The battery of a small tracked robot is pushed up into its bay from below, and a hatch closes behind it. One cushion above the pack and one below must keep it from rattling. Both are the same part.

- Pack: 180 × 112 × 62 mm, 2.1 kg.
- With the hatch shut, 2.7 mm is left above the pack and 2.7 mm below.
- A connector, 34 × 16 mm, comes down through the upper gap. Its near edge is 39 mm from the pack's long centreline.
- Shocks of 3 g on stairs.
- The cushions stay in the robot when the pack is changed.
- 40 a year.

Foam suits a gap that varies with the pack, the sheet metal and the hatch. I take it 4 mm thick, so that the 2.7 mm gap squeezes it by a third. It still presses if the gap grows by half a millimetre.

The pad is 156 × 76 mm. Half its width is 38 mm, which just clears the connector, and being symmetrical it fits above and below alike. In a 3 g shock the pack pushes with 2.1 × 9.81 × 3 = 62 N. Over 11,900 mm² that is 5 kPa, so the foam must give at least that much when squeezed by a third.

It is laser-cut from sheet with 3 mm corners. One pad is bonded to the bay's roof and the other to the hatch, so neither drops out with the pack.

The part in build123d (millimetres):

```python
"""Battery pad."""

from functools import cache
from build123d import *

BATTERY_PAD = (156, 76, 4)


def heading(way):
    """The unit vector of a way such as "-Y"."""
    return Vector(*[float(way[0] + "1") * (way[1] == axis) for axis in "XYZ"]) if isinstance(way, str) else Vector(way).normalized()


def level(axis, at):
    """The sketch plane square to an axis; its coordinates are the other two, in their order."""
    return {"X": Plane.YZ.offset(at), "Y": Plane.XZ.offset(-at), "Z": Plane.XY.offset(at)}[axis]


def outline(*corners, r=0):
    """A polygon; a corner's third number is its own radius."""
    with BuildSketch() as sketch:
        Polygon(*[c[:2] for c in corners], align=None)
        for c in corners:
            if radius := c[2] if len(c) > 2 else r:
                fillet(sketch.vertices().sort_by_distance((*c[:2], 0))[0], radius)
    return sketch.sketch


def oblong(a0, a1, b0, b1, r=0):
    return outline((a0, b0), (a1, b0), (a1, b1), (a0, b1), r=r)


def pad(sketch, axis, start, end, mode=Mode.ADD, on=Location()):
    """Extrudes a sketch along an axis, from one coordinate to another."""
    along = (on * Pos(heading("+" + axis))).position - on.position
    extrude(on * (level(axis, min(start, end)) * sketch), abs(end - start), dir=along, mode=mode)


def centred(size, grow=0, r=0):
    return oblong(-size[0] / 2 - grow, size[0] / 2 + grow, -size[1] / 2 - grow, size[1] / 2 + grow, r)


@cache
def make_battery_pad():
    """Foam over and under the battery, which the hatch squeezes by a third."""
    with BuildPart() as foam:
        pad(centred(BATTERY_PAD, r=3), "Z", 0, BATTERY_PAD[2])
    return foam.part


result = make_battery_pad()
```
